Three axes of a hydraulic robot each have a servo valve. This block carries the valve, joins it to the hoses, and passes pressure and return on to the next block. Datum: the middle of the valve's seat, facing up.

- Valve stack: ISO 10372 size 02, with four ports on a 15.9 mm circle and four M5 screws on 42.9 × 34.2 mm. Footprint 54 × 45 mm.
- Hose unions: M12 × 1.5 with 17 mm hexagons. Pressure and return come in and go on; two working lines leave.
- A bypass cartridge, M14 × 1.5 with a 7 mm nose, joins both working lines and the return while the arm is led by hand. Its three ways lie 14, 23 and 31 mm below its seat, and it stands 28 mm proud.
- The block hangs on a vertical wall with two M6 threads, 52 mm apart and 42 mm below the datum.
- A drum's wall stands 85 mm from that wall.
- Oil at 63 bar, and 80 bar in the working lines while braking.
- 150 a year.

Six hoses, a valve and a cartridge meet here, so the passages shape the block: 72 × 46 × 60 mm of 6061, milled, drilled and anodised.

Two 7 mm galleries run end to end, with a port at each end, so blocks can be chained without tees. They lie 22 mm apart, and so do the two working ports underneath, because 17 mm hexagons would not fit at the valve's own 15.9 mm.

The bypass cartridge enters from the front, 36 mm down. Its bore meets one working line at 23 mm and the return at 31 mm. The other working line is reached by a 3 mm drilling at 33° from the step, made in a jig. The 46 mm width plus the cartridge's 28 mm leaves 11 mm to the drum. The mounting screws pass straight through from the cartridge's side, so the block comes off from the front.

CAD program (build123d, mm):

```python
"""Manifold. Pressure and return run through it; the bypass valve joins A, B and the return for teaching."""

import math
from build123d import *

PITCH = {3: 0.5, 4: 0.7, 5: 0.8, 6: 1, 8: 1.25, 10: 1.5, 12: 1.75, 16: 2, 20: 2.5}
CLEAR = {3: 3.4, 4: 4.5, 5: 5.5, 6: 6.6, 8: 9, 10: 11, 16: 17.5}
PORT = (12, 1.5)
CARTRIDGE = (14, 1.5)
POINT = math.tan(math.radians(20)) / 2  # height of a drill's point for each mm of its diameter
MANIFOLD = (72, 46, 60)
GALLERY_Y, GALLERY_Z, BYPASS_X, BYPASS_Z = 11, -21, 4, -36
MANIFOLD_SCREWS = [(-26, -42), (26, -42)]
VALVE_SCREWS, VALVE_PORTS = [(x, y) for x in (-21.45, 21.45) for y in (-17.1, 17.1)], 15.9  # ISO 10372 size 02


def polar(radius, angle):
    return radius * math.cos(math.radians(angle)), radius * math.sin(math.radians(angle))


def circle_of(diameter, count, start=0):
    return [polar(diameter / 2, start + 360 * k / count) for k in range(count)]


UP = (0, 0, 1)
DOWN = (0, 0, -1)
LEFT = (0, 1, 0)
RIGHT = (0, -1, 0)
AHEAD = (1, 0, 0)


def on(point, way=UP, x=None):
    """A place at point whose z looks along way."""
    return Plane(origin=point, z_dir=way, x_dir=x or (UP if abs(way[0]) > 1e-9 else AHEAD)).location


def spots(points, z=0, way=UP):
    return [on((x, y, z), way) for x, y in points]


def side_spots(points, y):
    return [on((x, y, z), LEFT if y > 0 else RIGHT) for x, z in points]


HANGING = (Align.CENTER, Align.CENTER, Align.MAX)


def outline(corners, plane=Plane.XY):
    """A sketch through corners (x, y) or (x, y, radius)."""
    with BuildSketch(plane) as sketch:
        Polygon(*[c[:2] for c in corners], align=None)
        for x, y, radius in (c for c in corners if len(c) > 2):
            fillet(sketch.vertices().sort_by_distance((x, y, 0))[0], radius)
    return sketch.sketch


def half_section(*corners):
    """The section of a round piece through corners (diameter, z) or (diameter, z, chamfer)."""
    points = [Vector(c[0] / 2, c[1]) for c in corners]
    path = []
    for k, (corner, point) in enumerate(zip(corners, points)):
        beside = (points[k - 1], points[(k + 1) % len(points)])
        path += [point + (p - point).normalized() * corner[2] for p in beside] if len(corner) > 2 else [point]
    return outline([(p.X, p.Y) for p in path], Plane.XZ)


def sink(places, *corners):
    """Cuts a round form at each place."""
    with BuildPart() as cutter:
        revolve(half_section(*corners), Axis.Z)
    with Locations(*places):
        add(cutter.part, mode=Mode.SUBTRACT)


def holes(places, d, depth):
    sink(places, (0, 0), (d, 0), (d, -depth), (0, -depth - POINT * d))


def tapped(places, size, depth, pitch=None):
    """Blind threads, drilled three pitches deeper."""
    pitch = pitch or PITCH[size]
    core, floor = round(size - pitch + 0.01, 1), depth + 3 * pitch
    sink(places, (0, 0), (size, 0), (size, -depth), (core, -depth), (core, -floor), (0, -floor - POINT * core))


def ports(places, port):
    tapped(places, port[0], port[0] - 0.5, port[1])


MANIFOLD_PORTS = ([on((x * MANIFOLD[0] / 2, y, GALLERY_Z), (x, 0, 0)) for x in (-1, 1) for y in (GALLERY_Y, -GALLERY_Y)]
                  + spots([(-GALLERY_Y, 0), (GALLERY_Y, 0)], -MANIFOLD[2], DOWN))  # P and T at each end, then A and B
MANIFOLD_BYPASS = on((BYPASS_X, MANIFOLD[1] / 2, BYPASS_Z), LEFT)
CAVITY_STEP, CAVITY_NOSE, CAVITY_LINK, CAVITY_WAYS = 14, 7, 4.7, (23, 31)


def bypass_cavities(places, angle, length):
    """The valve's nose seals in a bore that meets one working line and the return; a slanted drilling leads from the step to the other line."""
    slant = Pos(-CAVITY_LINK, 0, -CAVITY_STEP) * Rot(0, angle, 0) * Pos(0, 0, 3)
    tapped(places, CARTRIDGE[0], CAVITY_STEP - 3 * CARTRIDGE[1], CARTRIDGE[1])
    holes(places, CAVITY_NOSE, CAVITY_WAYS[1] + 2)
    holes([place * slant for place in places], 3, length)


length, width, height = MANIFOLD
with BuildPart() as part:
    Box(length, width, height, align=HANGING)
    ports(MANIFOLD_PORTS, PORT)
    holes(MANIFOLD_PORTS[:2], 7, length)
    holes(spots([(0, VALVE_PORTS / 2)]), 4.5, -GALLERY_Z)
    holes(spots([(0, -VALVE_PORTS / 2)]), 4.5, 3 - BYPASS_Z)
    holes(spots(circle_of(VALVE_PORTS, 2)), 4.5, height - 12)
    bypass_cavities([MANIFOLD_BYPASS], 33, 15)
    tapped(spots(VALVE_SCREWS), 5, 10.5)
    holes(side_spots(MANIFOLD_SCREWS, width / 2), CLEAR[6], width)

result = part.part
```
